- Job: grips the underside of a food can's double seam and pulls the can round through a can opener.
- Datum: wheel axis and rear face. The can's wall passes right behind that face.
- The seam's underside runs 8 mm from the axis. The seam is 1.1 to 1.5 mm thick, and only its outer part, about 0.5 mm on the thinnest, rests on the wheel beside the rear face.
- A gear lies 2.5 mm in front of the rear face.
- Both sit on a shaft end 5.6 mm square, with corners on a 6.9 mm circle, which is peened over from behind. Nothing may stand out behind the rear face.
- Loads: clamped to the seam with 560 N in hard use and 1,680 N at worst, while pulling with 150 N.
- Life 1,500 cans; washed by hand. 300,000 a year.

So little of the seam rests on the wheel that the teeth must be sharp right up to the rear face. They run straight across the full 2.5 mm thickness, which lets them be hobbed in a stack of blanks. The wheel is hardened after that and not tumbled again, so the edges stay sharp.

The 16 mm diameter follows from the seam's place. There are 30 teeth, 1.7 mm apart and 1.1 mm deep, with tips only 0.15 mm wide that bite into the tinplate. The steel is 420 stainless, which hardens and stands washing.

The square hole takes the torque. An 8.5 mm countersink in the rear face takes the peened end of the shaft flush, and the can's wall slides past.

The part in FreeCAD (millimetres):

```python
"""Feed wheel."""

import math

import FreeCAD as App
import Part
from FreeCAD import Vector

RUN = 0.1
BORE = 7
DRIVE_AF = 5.6
FEED_D, FEED_T, FEED_TEETH, FEED_BITE, FEED_LANDS, FEED_SINK = 16, 2.5, 30, 1.1, (0.15, 0.4), 8.5
SHAFT_D = BORE - RUN


def squared(d, flats, length):
    """A round with four flats."""
    block = Part.makeBox(flats, flats, length, Vector(-flats / 2, -flats / 2, 0))
    return Part.makeCylinder(d / 2, length).common(block)


teeth = []
for k in range(2 * FEED_TEETH):
    a = math.pi * k / FEED_TEETH
    x = FEED_D / 2 - FEED_BITE * (k % 2)
    for side in (-1, 1):
        y = side * FEED_LANDS[k % 2] / 2
        teeth.append(Vector(x * math.cos(a) - y * math.sin(a), x * math.sin(a) + y * math.cos(a), 0))

sink = Part.makeCone(FEED_SINK / 2, 0, FEED_SINK / 2)

wheel = Part.Face(Part.makePolygon(teeth + teeth[:1])).extrude(Vector(0, 0, FEED_T))
wheel = wheel.cut(squared(SHAFT_D, DRIVE_AF, FEED_T)).cut(sink)

result = wheel
Part.show(result)
```
